Design the bare plate that is both circuit board and chassis of an 85 g classroom robot; 3,000 a year, used indoors. Datum: its top face, midway between the wheels; x forward, y left.

- Wheels: 34 to 35 mm across, 7 mm wide, at y = ±38, axle 5 mm above the top face. They must lift out upward with their motors, whose faces end at y = ±31.6.
- M2 screws: x = ±9.9, y = ±27.8 for the motors; x = 47.1, y = ±6.75 for the caster.
- Cell underneath: 34 mm along x, 50 mm across, centred at x = −1.5, reaching 5.2 mm below the plate. It is a soft lithium pouch, its edges rounded to 1.8 mm. Two 0.8 mm leads come up ahead of it.
- USB socket legs: 6.6 mm apart about x = 23.7, y = −38.55.
- Buzzer pins: 5 mm apart about x = 25.9, y = 31.8.
- Slide switch: two pegs 3 mm apart, at the right rear edge.
- Four touch arrows around x = 27.5, y = 0, with 3 mm holes in them.

A hand presses with 20 N. If the robot rocks back, the cell must not touch the floor. Tray room: 110 × 100 mm.

Two-layer FR4, 1.6 mm thick, is stiff enough alone: 10 N at each wheel, 38 mm out, gives 380 N mm over (91 − 3 × 3) × 1.6² / 6, or 11 MPa. FR4 bears some 300 MPa, and the plate sags only about 0.3 mm.

The outline is 91 × 80 mm, so its flats stay inside the wheels' outer faces. Each notch is 35.5 mm long and starts at y = ±31.5, so a wheel passes upward. Its 3 mm inner corners end where the wheel's inner face begins.

The tail reaches 35 mm behind the axle. It meets the floor at 18° of tilt, with the cell still about 0.5 mm clear.

Screw holes are 2.2 mm, for M2. One 3 mm hole at x = 19.5, y = −7 passes both cell leads. The USB legs get slots of 1.2 × 0.5 mm, the buzzer pins 1 mm holes and the switch pegs 0.9 mm holes. There are also seven 3 mm holes, three of them on the centre line, and four spare 2.4 mm holes. All are drilled or routed in the board maker's normal run.

The forward arrow has two of the seven, the back arrow only one, at x = 20.2, which ends 3.2 mm ahead of the cell. A second one there, at x = 15.6, y = 0, would open 1.4 mm over the cell's front edge, where a pupil's pencil or wire can pierce the pouch.

CAD program (CadQuery, mm):

```python
"""Chassis board. The bare chassis board.

The origin is the outline's centre, on the underside; the brief's datum lies at x = -10.5, z = 1.6.
"""

import math
import cadquery as cq

BOARD_T = 1.6
BOARD_L, BOARD_W = 91, 80
TAIL_R, SHOULDER_R = 51, 20
AXLE_X = -10.5
NOTCH_L, NOTCH_Y = 35.5, 31.5
NOTCH_R, NOTCH_FRONT_R, NOTCH_REAR_R = 3, 2.5, 0.8
SPARE_D = 2.4
SPARE_HOLES = [(x, y) for x in (25.7, -29.7) for y in (27.1, -27.1)]
ARROW_X, ARROW_HOLE_D = 17, 3  # middle of the four touch arrows
STRAIGHT_HOLES = [(7.3, 0), (11.9, 0)]  # from the middle, in the forward arrow; the back arrow has only the first, as the second would open over the cell
CURVED_HOLES = [(-2.2, 8.6), (2.2, 8.8)]  # from the middle, in the turn arrows
LEAD_HOLE, LEAD_HOLE_D = (9, -7), 3
SCREW_HOLE_D = 2.2
EAR_PITCH = 19.8
EAR_Y = 27.8
CASTER_X, CASTER_PITCH = 36.6, 13.5
BUZZER_AT = (15.4, 31.8, 0)
BUZZER_PITCH = 5
BUZZER_HOLE_D = 1
USB_X = 13.2
USB_LEG_PITCH, USB_SLOT_W, USB_SLOT_L = 6.6, 0.5, 1.2
USB_INSET = 1.45
SWITCH_ANGLE, SWITCH_INSET = 20, 2.2
PEG_D, PEG_PITCH = 0.9, 3
USB_AT = (USB_X, USB_INSET - BOARD_W / 2, 0)
TAIL_X = TAIL_R - BOARD_L / 2
SWITCH_AT = (
    TAIL_X - (TAIL_R - SWITCH_INSET) * math.cos(math.radians(SWITCH_ANGLE)),
    -(TAIL_R - SWITCH_INSET) * math.sin(math.radians(SWITCH_ANGLE)),
    SWITCH_ANGLE - 90,
)
BRACKET_HOLES = [(AXLE_X + a * EAR_PITCH / 2, b * EAR_Y) for b in (1, -1) for a in (1, -1)]
CASTER_HOLES = [(CASTER_X, b * CASTER_PITCH / 2) for b in (1, -1)]
ARROW_HOLES = (
    [(ARROW_X + x, y) for x, y in STRAIGHT_HOLES]
    + [(ARROW_X - x, y) for x, y in STRAIGHT_HOLES[:1]]
    + [(ARROW_X + x, s * y) for s in (1, -1) for x, y in CURVED_HOLES]
)


def near(x, y):
    """Selects the upright edge nearest to x, y, and its mirror image across the centre line."""
    return cq.selectors.NearestToPointSelector((x, y, BOARD_T / 2)) + cq.selectors.NearestToPointSelector((x, -y, BOARD_T / 2))


def board_blank():
    front_x, rear_x = AXLE_X + NOTCH_L / 2, AXLE_X - NOTCH_L / 2
    side_y = BOARD_W / 2
    tail_y = math.sqrt(TAIL_R**2 - (TAIL_X - rear_x) ** 2)
    # the shoulder arc runs from the straight side to the round front
    shoulder_x = math.sqrt((BOARD_L / 2 - SHOULDER_R) ** 2 - (side_y - SHOULDER_R) ** 2)
    k = (BOARD_L / 2) / (BOARD_L / 2 - SHOULDER_R)
    nose_x, nose_y = k * shoulder_x, k * (side_y - SHOULDER_R)
    return (
        cq.Workplane("XY")
        .moveTo(front_x, NOTCH_Y)
        .lineTo(front_x, side_y)
        .lineTo(shoulder_x, side_y)
        .tangentArcPoint((nose_x, nose_y), relative=False)
        .threePointArc((BOARD_L / 2, 0), (nose_x, -nose_y))
        .tangentArcPoint((shoulder_x, -side_y), relative=False)
        .lineTo(front_x, -side_y)
        .lineTo(front_x, -NOTCH_Y)
        .lineTo(rear_x, -NOTCH_Y)
        .lineTo(rear_x, -tail_y)
        .threePointArc((-BOARD_L / 2, 0), (rear_x, tail_y))
        .lineTo(rear_x, NOTCH_Y)
        .close()
        .extrude(BOARD_T)
        .edges(near(front_x, NOTCH_Y) + near(rear_x, NOTCH_Y))
        .fillet(NOTCH_R)
        .edges(near(front_x, side_y))
        .fillet(NOTCH_FRONT_R)
        .edges(near(rear_x, tail_y))
        .fillet(NOTCH_REAR_R)
    )


board = board_blank()
for places, d in (
    (SPARE_HOLES, SPARE_D),
    (ARROW_HOLES, ARROW_HOLE_D),
    ([LEAD_HOLE], LEAD_HOLE_D),
    (BRACKET_HOLES + CASTER_HOLES, SCREW_HOLE_D),
):
    board = board.cut(cq.Workplane("XY").pushPoints(places).circle(d / 2).extrude(BOARD_T))
for (x, y, angle), pitch, d in ((BUZZER_AT, BUZZER_PITCH, BUZZER_HOLE_D), (SWITCH_AT, PEG_PITCH, PEG_D)):
    board = board.cut(
        cq.Workplane("XY", origin=(x, y, 0))
        .transformed(rotate=(0, 0, angle))
        .rarray(pitch, 1, 2, 1)
        .circle(d / 2)
        .extrude(BOARD_T)
    )
board = board.cut(
    cq.Workplane("XY", origin=USB_AT)
    .rarray(USB_LEG_PITCH, 1, 2, 1)
    .slot2D(USB_SLOT_L, USB_SLOT_W, 90)
    .extrude(BOARD_T)
)

result = board
```
